A removable mugwort burner hangs in a round chamber of 90 mm bore, and this part, at the burner's top, centres it there and carries the handle by which it is lifted out. Measured from the chamber's axis, a steel sleeve of 66 mm outside and 64 mm inside diameter is welded to its underside; a lid with a 57.4 mm spigot 4 mm long and a 62 mm rim drops in from above and rests on it; and the handle, 12 mm across with an M4 stud 4 mm long, must stand beside the lid. The whole burner weighs about 0.5 kg, the part reaches 110 °C in smoke and tar, and 200 are needed a year.

This is a flat ring, laser-cut from 4 mm 304, which welds to the steel sleeve and stands the heat and the tar.

The outside is 89.4 mm, so the burner is centred to 0.3 mm and still lifts out of the 90 mm chamber when some tar has settled. The hole is 58 mm. It guides the lid's spigot with 0.3 mm of play and leaves a 2 mm seat under the 62 mm rim.

The thickness matches both the spigot and the handle's stud, so neither stands out below. It gives the M4 thread over five turns, ample for a lift of about 5 N.

The thread lies 38 mm off the axis. There the 12 mm handle clears the lid by 1 mm and stays inside the ring's edge, and the threaded hole comes out beyond the sleeve. The ring is tumbled after tapping, because it is handled whenever ash is emptied.

The part in FreeCAD (millimetres):

```python
"""Burner ring. It centres the burner in the head, and carries the grip by which the burner is lifted out and its ash tipped away."""

import FreeCAD as App
import Part
from FreeCAD import Vector

CHAMBER = 90
BURNER_RING = 4
BURNER_MOUTH = 58
BURNER_GRIP_AT = 38
BURNER_RING_THREAD = 4  # Threads are plain, at their major diameter.

piece = Part.makeCylinder((CHAMBER - 0.6) / 2, BURNER_RING)
mouth = Part.makeCylinder(BURNER_MOUTH / 2, BURNER_RING + 2, Vector(0, 0, -1))
thread = Part.makeCylinder(BURNER_RING_THREAD / 2, BURNER_RING + 2, Vector(BURNER_GRIP_AT, 0, -1))

result = piece.cut(mouth).cut(thread)
Part.show(result)
```
